With cold fingers, the photographer sets the aperture by turning this ring 78° on a lens barrel of 43.92 mm diameter. Two opposite radial pins, 2.2 mm thick with their ends 24.36 mm from the axis, link it to the iris and set the datum plane: a step on the barrel lies 2.8 mm behind it, an index line ends 3.1 mm ahead of it, and the pins' slots, 2.5 mm wide, must stay covered against light and dust. Stops f/8, 11, 16, 22, 32 and 45 fall at 0, 24, 46, 59, 70 and 76.5° of clockwise turn as seen from the front, with the index 219° clockwise from the first pin at f/8, and are read from the front; the ring may be 55 mm across, must pass 2 N m to the pins, and is made 1,000 times a year.

Grip, cover and scale share one section: a knurled crest with sloping flanks. It is turned from free-cutting brass, knurled and parted off in one chucking, drilled in a jig, engraved, tumbled and blackened.

- **Running fit:** a 44 mm bore gives 0.08 mm of play, and its edges are broken. The 5.4 mm width leaves 0.1 mm before the step and covers the slots by about 1.4 mm on each side.
- **Grip:** the crest is 48.8 mm across and 2.9 mm wide before its edges are rounded, with 270 straight teeth 0.25 mm deep.
- **Drive:** two 2.3 mm holes fit over the pins without clamping them, and the pins end flush with the knurl. If one pin takes 2 N m, its 86 N on 2.2 × 2.4 mm presses the hole with 16 MPa, little for brass.
- **Scale:** six V-shaped lines are cut in the front flank, where they face the photographer and pass the index. Bare lines wouldn't tell which stop is set, so 8, 11, 16, 22, 32 and 45 are engraved to the right of their lines, with their feet towards the axis. The last two lines are only 2.6 mm apart, so the figures are 1.2 mm high and at most 1.6 mm wide: 45 then lies 0.2 mm from its own line and over 0.5 mm from the next. Blackening leaves the engraving as dark as the flank, so lines and figures are then filled with white paint.

CAD program (FreeCAD, mm):

```python
"""Iris ring. Its middle is at z = 0, in the plane of the pins, and its front towards -z; the first pin, a screw, is on +x."""

import math

import FreeCAD as App
import Part
from FreeCAD import Vector

TUBE_D = 44  # bore of the iris ring
EDGE = 0.15  # broken edges
V_SLOPE = math.tan(math.radians(30))  # flank of the engraved lines
OPEN_D = 23
TRAVEL = 78
BLADE_W = 6
BLADE_SPAN = 140
PIN_R = (OPEN_D + BLADE_W) / 2
GRIP_D, GRIP_W, GRIP_ROUND = 48.8, 2.9, 0.4
FOOT_D, FOOT_W = 44.6, 5.4  # where the flanks end on the barrel
TEETH, CREST_D, TOOTH_DEEP = 270, GRIP_D - 0.02, 0.25  # straight knurl
F_STOPS = (8, 11, 16, 22, 32, 45)
TICK_DEEP, TICK_FROM, TICK_TO = 0.25, 22.6, 24
FIGURE_DEEP, FIGURE_GAP = 0.15, 0.45  # f-numbers; the gap is from the middle of their line to the middle of the first stroke
FIGURE_R = (TICK_FROM + TICK_TO) / 2  # half their height
FIGURE_GRID = 0.125  # the digits are drawn on a grid of this size
DIGIT_W, DIGIT_H, DIGIT_STEP = 4, 8, 7  # in the grid
DIGITS = {
    "1": [(1, 6), (3, 8), (3, 0)],
    "2": [(0, 6), (1, 8), (3, 8), (4, 6), (0, 0), (4, 0)],
    "3": [(0, 8), (4, 8), (2, 5), (4, 3), (3, 0), (0, 0)],
    "4": [(3, 0), (3, 8), (0, 3), (4, 3)],
    "5": [(4, 8), (0, 8), (0, 5), (3, 5), (4, 3), (3, 0), (0, 0)],
    "6": [(3, 8), (0, 3), (1, 0), (3, 0), (4, 3), (3, 5), (1, 5)],
    "8": [(1, 8), (3, 8), (4, 6), (0, 2), (1, 0), (3, 0), (4, 2), (0, 6), (1, 8)],
}
STROKE_PAST = 0.05  # a stroke runs past its ends, to close the corners
SCREWS = 2  # the second lies opposite, so that the ring can't cock
SCREW_HOLE = 2.3
SIDES = [360 * k / SCREWS for k in range(SCREWS)]


def polar(r, degrees):
    return r * math.cos(math.radians(degrees)), r * math.sin(math.radians(degrees))


def stop_angle(f_stop):
    """How far the iris ring is turned for an f-number, from the ring's first tick."""
    swing = 2 * math.degrees(math.asin(OPEN_D * (1 - F_STOPS[0] / f_stop) / (4 * PIN_R)))
    x, y = polar(2 * polar(PIN_R, BLADE_SPAN / 2)[1], 90 + BLADE_SPAN / 2 + swing)
    return math.degrees(math.atan2(y, PIN_R + x)) % 360 - BLADE_SPAN


def land(d, z0, z1, start=0, end=0):
    """(diameter, z) points of a turned cylinder with a chamfer at either end; a bore's chamfers are negative."""
    return [(d - 2 * start, z0)] * bool(start) + [(d, z0 + abs(start)), (d, z1 - abs(end))] + [(d - 2 * end, z1)] * bool(end)


def flat(points):
    """Flat face with these corners."""
    return Part.Face(Part.makePolygon(points + points[:1]))


def section(outside, inside):
    """Half section of a turned piece between its two outlines."""
    return flat([Vector(d / 2, 0, z) for d, z in outside + inside[::-1]])


def v_line(start, end, out, deep=TICK_DEEP):
    """An engraved line between two points of a face; out points away from the metal."""
    way = end - start
    side = way.cross(out).normalize()
    profile = [(-deep, 0), (deep, -2 * deep * V_SLOPE), (deep, 2 * deep * V_SLOPE)]
    return flat([start + out * x + side * y for x, y in profile]).extrude(way)


def on_flank(r, across=0):
    """A point of the front flank at +x; across runs to the right, as seen from the front with the axis below."""
    return Vector(r, across, -GRIP_W / 2 - (GRIP_D / 2 - r) * FLANK_SLOPE)


def figure(f_stop):
    """The engraved strokes of an f-number, to the right of a line on +x."""
    digits = str(f_stop)
    middle = (DIGIT_STEP * (len(digits) - 1) + DIGIT_W) / 2
    strokes = []
    for k, digit in enumerate(digits):
        path = [
            on_flank(FIGURE_R + FIGURE_GRID * (y - DIGIT_H / 2), FIGURE_GRID * (DIGIT_STEP * k + x - middle))
            for x, y in DIGITS[digit]
        ]
        for start, end in zip(path, path[1:]):
            past = (end - start).normalize() * STROKE_PAST
            strokes.append(v_line(start - past, end + past, Vector(0, 0, -1), FIGURE_DEEP))
    turn = math.degrees((FIGURE_GAP + FIGURE_GRID * middle) / FIGURE_R)
    return strokes[0].multiFuse(strokes[1:]).rotated(Vector(0, 0, 0), Vector(0, 0, 1), turn)


FLANK_SLOPE = (FOOT_W - GRIP_W) / (GRIP_D - FOOT_D)
TICK_ENDS = [on_flank(r) for r in (TICK_FROM, TICK_TO)]
TICK_ANGLES = [180 + TRAVEL / 2 - stop_angle(f) for f in F_STOPS]  # from the first screw
IRIS_INSIDE = land(TUBE_D, -FOOT_W / 2, FOOT_W / 2, -EDGE / 2, -EDGE / 2)

outside = [(FOOT_D, -FOOT_W / 2), (GRIP_D, -GRIP_W / 2), (GRIP_D, GRIP_W / 2), (FOOT_D, FOOT_W / 2)]
knurl = flat(
    [Vector(*polar(CREST_D / 2 - TOOTH_DEEP * (k % 2), 180 * (k + 1) / TEETH), -FOOT_W) for k in range(2 * TEETH)]
).extrude(Vector(0, 0, 2 * FOOT_W))
ring = section(outside, IRIS_INSIDE).revolve(Vector(0, 0, 0), Vector(0, 0, 1), 360)
grip_edges = [e for e in ring.Edges if isinstance(e.Curve, Part.Circle) and abs(e.Curve.Radius - GRIP_D / 2) < 1e-4]
ring = ring.makeFillet(GRIP_ROUND, grip_edges).common(knurl)

screw_hole = Part.makeCylinder(SCREW_HOLE / 2, GRIP_D - TUBE_D, Vector(GRIP_D / 2, 0, 0), Vector(-1, 0, 0))
for side in SIDES:
    ring = ring.cut(screw_hole.rotated(Vector(0, 0, 0), Vector(0, 0, 1), side))

tick = v_line(*TICK_ENDS, Vector(0, 0, -1))
for f, a in zip(F_STOPS, TICK_ANGLES):  # lines and figures are filled with white paint after blackening
    for engraving in (tick, figure(f)):
        ring = ring.cut(engraving.rotated(Vector(0, 0, 0), Vector(0, 0, 1), a))

result = ring
Part.show(result)
```
